Four upright legs carry the foot plate of a robot arm inside a welded steel cabinet. Design the leg; we need 480 a year.

Take the top of the cabinet's 3 mm floor plate as datum. The underside of the foot plate is 377 mm above it. The legs stand at the corners of a rectangle 135 × 140 mm, centre to centre, and 40 mm wide cross rails run under the floor plate below each pair.

The arm and its load weigh 31 kg. At its hardest it twists the plate with 107 N m about the vertical, or tips it with 107 N m. At peak twist a leg's top may move 0.2 mm at most. Coffee and water may drip here.

Stiffness decides this leg, not strength. The twist puts 107,000 / (4 × 97) = 275 N sideways on each leg, which is held at both ends and bends into an S.

I take S235 square tube, 40 × 40 × 2 mm, with a second moment of about 69,000 mm⁴. The top moves 275 × 377³ / (12 × 210,000 × 69,000) = 0.08 mm. A 20 × 20 × 2 tube would move about 0.8 mm and fail. The push runs along the tube's diagonal, so the stress peaks at a corner, 26.6 mm from the middle: 275 × 377 / 2 × 26.6 / 69,000 = 20 MPa. Tipping over one corner puts 107,000 / (2 × 97) = 550 N along a leg, or 1.9 MPa.

At 40 mm the tube is also as wide as the rail below, so two of its walls stand over the rail's and the thin floor plate between them is hardly bent.

It is sawn square to 377 mm and has no holes. Welding closes both ends against drips, and the leg is powder-coated with the cabinet.

CAD program (CadQuery, mm):

```python
"""Pedestal leg."""

import cadquery as cq

TUBE = 40
TUBE_WALL = 2
TUBE_R = 4
BOTTOM = 103
FLOOR_T = 3
FLOOR = BOTTOM + TUBE + FLOOR_T
FOOT_Z = 535
PEDESTAL_T = 12

length = FOOT_Z - PEDESTAL_T - FLOOR

bore = (
    cq.Workplane("XY")
    .rect(TUBE - 2 * TUBE_WALL, TUBE - 2 * TUBE_WALL)
    .extrude(length)
    .edges("|Z")
    .fillet(TUBE_R - TUBE_WALL)
)

tube = (
    cq.Workplane("XY")
    .rect(TUBE, TUBE)
    .extrude(length)
    .edges("|Z")
    .fillet(TUBE_R)
    .cut(bore)
)

result = tube
```
